The housing is the body of a servo motor: it holds a steel stator pack, 122.18 mm in diameter, from 20 to 124 mm behind its front end against 45 N m, and helps shed about 250 W, itself at up to 119 °C and the pack at 129 °C. Shields with 121.96 mm spigots, 6 mm long, close its ends 167 mm apart, each with four M5 screws on a 137 mm circle, one 59° up on the right seen from the rear; M8 mounting screws with 13 mm heads pass outside on a 145 mm circle at 45°. On top, centred 142.5 mm back, stands a socket block 40.6 mm square on four M3 screws 31 mm apart, over a 22 mm lead hole at 146.5 mm and an M4 earth screw at 130.5 mm, 6 mm left of centre; the motor is splashed with coolant, may be 131 mm wide, and 20,000 are made a year.

The section is the same from end to end, so it is extruded in 6063-T6 with its cooling grooves, sawn to 167 mm, bored and anodised black, but bare where the socket block stands.

The pack is shrunk into a 122 H7 bore and stops on a 1 mm conical step at 124 mm. At the top of H7 the grip is 0.14 mm cold; heat takes about 0.126 and leaves 0.014. With a 3.3 mm wall that presses 0.014/122 x 70 GPa x 3.3/61 = 0.43 MPa, good for about 160 N m at a friction of 0.15. To keep that wall, the four middle grooves on each side are 1.2 mm deep; the other side grooves are 2 mm.

The corners are notched to a 65.5 mm radius, about 0.4 mm clear of the M8 heads. That leaves a cross with arms 84 mm wide, and the M5 threads sit in the arms, 15 mm deep. On top a plain strip 41 mm wide takes the block. Its M3 holes are blind, so water cannot follow the screws inside.

The model, in CadQuery:

```python
"""Housing, along Z from its front end to the rear, with Y up.

A station (..._AT) is a distance behind the front flange's face, which lies FLANGE_T ahead of the housing.
"""

import math
import cadquery as cq

FRAME = 131
FLANGE_T = 14
TIE_CIRCLE, TIE_ANGLE = 137, 59  # the frame screws
TIE_THREAD, TIE_DRILL, TIE_TAPPED, TIE_DRILLED = 5, 4.2, 15, 18
STOCK = 0.6  # the rear spigot's seat is so much deeper than the spigot is long
LEAD_IN = 0.5
HOUSING_L = 167
ARM_W = 84  # the section is a cross
NOTCH_R = FRAME / 2  # clears the head of an M8 mounting bolt
STRIP_W = 41  # the plain strip on top
FIN_PITCH = 5
TOP_GROOVES, TOP_GROOVE_W, TOP_GROOVE_DEPTH = 4, 3.4, 2.5
NOTCH_GROOVES, NOTCH_GROOVE_FROM, NOTCH_PITCH, NOTCH_GROOVE_W, GROOVE_DEPTH = 3, 54.5, 4, 2, 2
SIDE_GROOVES, SIDE_GROOVE_W = 8, 2.8  # above and below the axis
SHALLOW_GROOVES, SHALLOW_DEPTH = 2, 1.2  # nearest the bore, where the wall bears the stator's shrink fit
FIN_R = 0.5
RAW_BORE = 120  # as extruded
SPIGOT_D = 122
SPIGOT_L = 6
LEAD_HOLE_D, LEAD_HOLE_AT = 22, 160.5
BLOCK_TAPPED, BLOCK_DRILLED = 5, 5.8  # blind, so that no water follows the screws
EARTH_X, EARTH_AT = -6, 144.5
SHEET_T, SHEETS, STACK_AT = 0.5, 208, 34  # the stator pack: M400-50A strip, insulated on both faces
STACK_L = SHEET_T * SHEETS
STATOR_D = 122
STACK_END = STACK_AT + STACK_L
M3_DRILL = 2.5
BLOCK_AT = 156.5
SOCKET_PITCH = 31


def tan(degrees):
    return math.tan(math.radians(degrees))


def corner_arcs(corners):
    """For each corner (x, y, radius) of a closed outline: the start, middle and end of its rounding."""
    for before, corner, after in zip(corners[-1:] + corners[:-1], corners, corners[1:] + corners[:1]):
        tip, radius = cq.Vector(*corner[:2]), corner[2]
        a, b = (cq.Vector(*before[:2]) - tip).normalized(), (cq.Vector(*after[:2]) - tip).normalized()
        half = math.acos(a.dot(b)) / 2
        reach = radius / math.tan(half)
        middle = tip + (a + b).normalized() * (radius * (1 / math.sin(half) - 1))
        yield [(p.x, p.y) for p in (tip + a * reach, middle, tip + b * reach)]


def outline(corners):
    """A closed wire through rounded corners (x, y, radius)."""
    arcs = list(corner_arcs(corners))
    wire = cq.Workplane("XY").moveTo(*arcs[-1][-1])
    for start, middle, end in arcs:
        wire = wire.lineTo(*start).threePointArc(middle, end)
    return wire.close()


def turning(corners):
    """A solid of revolution about Z, from corners (radius, z)."""
    return cq.Workplane("XZ").polyline(corners).close().revolve(360, (0, 0, 0), (0, 1, 0))


def tapped_hole(thread, drill, tapped, drilled):
    """A blind tapped hole that runs from the origin toward -Z and ends in the drill's point."""
    return turning([(0, 0), (thread / 2, 0), (thread / 2, -tapped), (drill / 2, -tapped), (drill / 2, -drilled),
                    (0, -drilled - drill / 2 * tan(20))]).val()


def notch(radius):
    """The barrel that shows between two arms of the cross, in the first quarter."""
    root = math.sqrt(NOTCH_R**2 - (ARM_W / 2) ** 2)
    crest = NOTCH_R**2 / (root + ARM_W / 2)
    return [(root, ARM_W / 2, radius), (crest, crest, 0.8 * NOTCH_R), (ARM_W / 2, root, radius)]


def all_quarters(quarter):
    half = quarter + [(-x, y, r) for x, y, r in quarter[::-1]]
    return half + [(-x, -y, r) for x, y, r in half]


def groove(middle, way, width, depth):
    """The corners of a groove in a face that is followed anticlockwise along way."""
    (x, y), (u, v) = middle, way
    return [(x + u * along - v * deep, y + v * along + u * deep, FIN_R)
            for along, deep in ((-width / 2, 0), (-width / 2, depth), (width / 2, depth), (width / 2, 0))]


def housing_corners():
    out, arm, quarter = FRAME / 2, ARM_W / 2, []
    notch_grooves = [NOTCH_GROOVE_FROM + k * NOTCH_PITCH for k in range(NOTCH_GROOVES)]
    for k in range(SIDE_GROOVES):
        quarter += groove((out, (k + 0.5) * FIN_PITCH), (0, 1), SIDE_GROOVE_W, SHALLOW_DEPTH if k < SHALLOW_GROOVES else GROOVE_DEPTH)
    quarter += [(out, arm, FIN_R)]
    for x in notch_grooves[::-1]:
        quarter += groove((x, arm), (-1, 0), NOTCH_GROOVE_W, GROOVE_DEPTH)
    quarter += notch(FIN_R)
    for y in notch_grooves[:-1]:
        quarter += groove((arm, y), (0, 1), NOTCH_GROOVE_W, GROOVE_DEPTH)
    quarter += [(arm, out, FIN_R)]
    for k in reversed(range(TOP_GROOVES)):
        quarter += groove(((STRIP_W + TOP_GROOVE_W) / 2 + k * FIN_PITCH, out), (-1, 0), TOP_GROOVE_W, TOP_GROOVE_DEPTH)
    return all_quarters(quarter)


r, shoulder, rear_seat = STATOR_D / 2, STACK_END - FLANGE_T, HOUSING_L - SPIGOT_L - STOCK
housing = outline(housing_corners()).extrude(HOUSING_L)
housing = housing.cut(cq.Workplane("XY").circle(RAW_BORE / 2).extrude(HOUSING_L))
# stator seat H7, which ends in a conical stop
housing = housing.cut(turning([(0, 0), (r + LEAD_IN, 0), (r, 1.5), (r, shoulder), (r - 2, shoulder + 2), (0, shoulder + 2)]))
housing = housing.cut(turning([(0, HOUSING_L), (SPIGOT_D / 2 + LEAD_IN, HOUSING_L), (SPIGOT_D / 2, HOUSING_L - 1.5),
                               (SPIGOT_D / 2, rear_seat), (0, rear_seat)]))

tie_hole = tapped_hole(TIE_THREAD, TIE_DRILL, TIE_TAPPED, TIE_DRILLED)
for z, hole in ((0, tie_hole.mirror("XY")), (HOUSING_L, tie_hole)):
    housing = housing.cut(
        cq.Workplane("XY", origin=(0, 0, z))
        .polarArray(TIE_CIRCLE / 2, TIE_ANGLE, 360, 4)
        .eachpoint(lambda loc: hole.moved(loc), True)
    )

# under the socket block
housing = housing.cut(
    cq.Workplane("XZ", origin=(0, FRAME / 2, 0))
    .moveTo(0, LEAD_HOLE_AT - FLANGE_T).circle(LEAD_HOLE_D / 2)
    .moveTo(EARTH_X, EARTH_AT - FLANGE_T).circle(4 / 2)
    .extrude(FRAME / 4)
)
block_hole = tapped_hole(3, M3_DRILL, BLOCK_TAPPED, BLOCK_DRILLED)
housing = housing.cut(
    cq.Workplane(cq.Plane(origin=(0, FRAME / 2, BLOCK_AT - FLANGE_T), xDir=(1, 0, 0), normal=(0, 1, 0)))
    .rarray(SOCKET_PITCH, SOCKET_PITCH, 2, 2)
    .eachpoint(lambda loc: block_hole.moved(loc), True)
)

result = housing
```
